The lower half of a casting container's short side is a fixed wall. Its upper edge needs a rail.

- The rail joins two corner posts whose facing sides are 1,104 mm apart.
- Three uprights, each 25.4 mm square, meet it from below, 297 mm above the container's floor. One is in the middle, the others 530 mm each way.
- A wall sheet lies against the uprights' inner faces and is carried up onto the rail.
- A door closes above; its lower edge is 326 mm over the floor and must not touch the rail.
- Castings push outward on the rail with about 0.7 kN, spread along it.
- Workers drag castings across it when the door is open.

The maker needs 600 a year, from stock material.

The rail must continue the line of the uprights so that the sheet lies flat, so I give it their width: 25.4 mm square tube. Its top is then just under 323 mm above the floor, about 3 mm below the door.

The outward push is the load to check. Over 1,104 mm, 0.7 kN gives 0.7 × 1,104 / 8 = 97 Nm. With a 3 mm wall the modulus is about 1,660 mm³, so the stress is 58 MPa in mild steel that yields at 235 MPa. The rest is margin for castings dragged or dropped on the edge, and the wall is thick enough to weld safely to the posts.

Rounded tube corners of 4 mm leave no sharp edge where arms reach over. The rail is sawn square and gauged to +0/−3 mm, so the posts can close onto its ends.

The model, in OpenSCAD:

```openscad
// Short wall top rail, along x with z up; the origin is its middle, 310 mm above the container's floor.

$fn = 96;

WIDTH = 1219.2;
POST = 50.8;
SLEEVE = 63.5;
SLEEVE_WALL = 6;
SLEEVE_PLAY = (SLEEVE - POST) / 2 - SLEEVE_WALL;  // a square sleeve goes round the foot of each corner post, which is clamped to its inboard walls to weld
POST_X = (WIDTH - SLEEVE) / 2 - SLEEVE_PLAY;
SHORT = 2 * POST_X - POST;
TUBE_WALL = 3;
TUBE = 25.4;
TUBE_R = 4;

module rounded_rect(w, h, r) {
    offset(r = r)
        square([w - 2 * r, h - 2 * r], center = true);
}

// A length of hollow section along x, centred on the origin.
module tube(length, w, h, wall, r) {
    rotate([90, 0, 90])
        linear_extrude(height = length, center = true)
            difference() {
                rounded_rect(w, h, r);
                rounded_rect(w - 2 * wall, h - 2 * wall, r - wall);
            }
}

length = SHORT;

tube(length, TUBE, TUBE, TUBE_WALL, TUBE_R);
```
